Neighbouring rollers in our crossed roller bearing must not rub on each other. Design the piece that goes between them; 36 per bearing, 180,000 a year.

Take the middle of the gap as the datum. On either side lies a steel roller, 5 mm in diameter and 4.8 mm long. Their axes cross at right angles, and at the closest point the surfaces are 1.078 mm apart. The V grooves round the row leave a square channel of 5 mm, and nothing may scrape its ground walls.

Added up over all 36 gaps, the row needs at least 1.1 mm of free play so that the last roller can be pushed in, and no more than 2 mm. The row creeps round in grease at about 18 rpm, 34 at most.

The shape is a 4 mm disc with a saddle on each face, turned 90° to each other to match the crossed rollers. The saddle radius is 2.55 mm against the roller's 2.5 mm, so the roller sits in it without pinching.

The web between the saddles sets the play. At 1.035 mm it leaves about 0.043 mm per gap, or 1.5 mm over the row. Held within 0.01 mm, the total stays between 1.2 and 1.9 mm.

PA6 runs well against greased steel, and 180,000 a year justifies a mould. The tool parts on the disc's widest circle, with 2° of draft to each side, and both saddles open along the pull, so no slides are needed. A flat 1.7 mm from the axis takes the gate and keeps its scar off the groove walls.

The model, in build123d:

```python
"""Roller separator. A drafted disc with two crossed saddles, one for each of its rollers."""

import math
from build123d import *

SEPARATOR_D, SEPARATOR_H, SEPARATOR_DRAFT = 4, 0.85, 2
SEPARATOR_WEB, SADDLE_R = 1.035, 2.55  # the web is held within 0.01, which leaves the row 1.2 to 1.9 of end play
GATE_FLAT = 1.7  # from the axis; it keeps the gate's scar off the races

end = SEPARATOR_D / 2 - SEPARATOR_H * math.tan(math.radians(SEPARATOR_DRAFT))
with BuildPart() as separator:
    with BuildSketch(Plane.XZ):
        Polygon((0, -SEPARATOR_H), (end, -SEPARATOR_H), (SEPARATOR_D / 2, 0), (end, SEPARATOR_H), (0, SEPARATOR_H), align=None)
    revolve(axis=Axis.Z)
    saddle = SEPARATOR_WEB / 2 + SADDLE_R
    with Locations(Location((0, 0, saddle), (0, 90, 0)), Location((0, 0, -saddle), (90, 0, 0))):
        Cylinder(SADDLE_R, 2 * SEPARATOR_D, mode=Mode.SUBTRACT)
    split(bisect_by=Plane.YZ.offset(GATE_FLAT), keep=Keep.BOTTOM)

result = separator.part
```
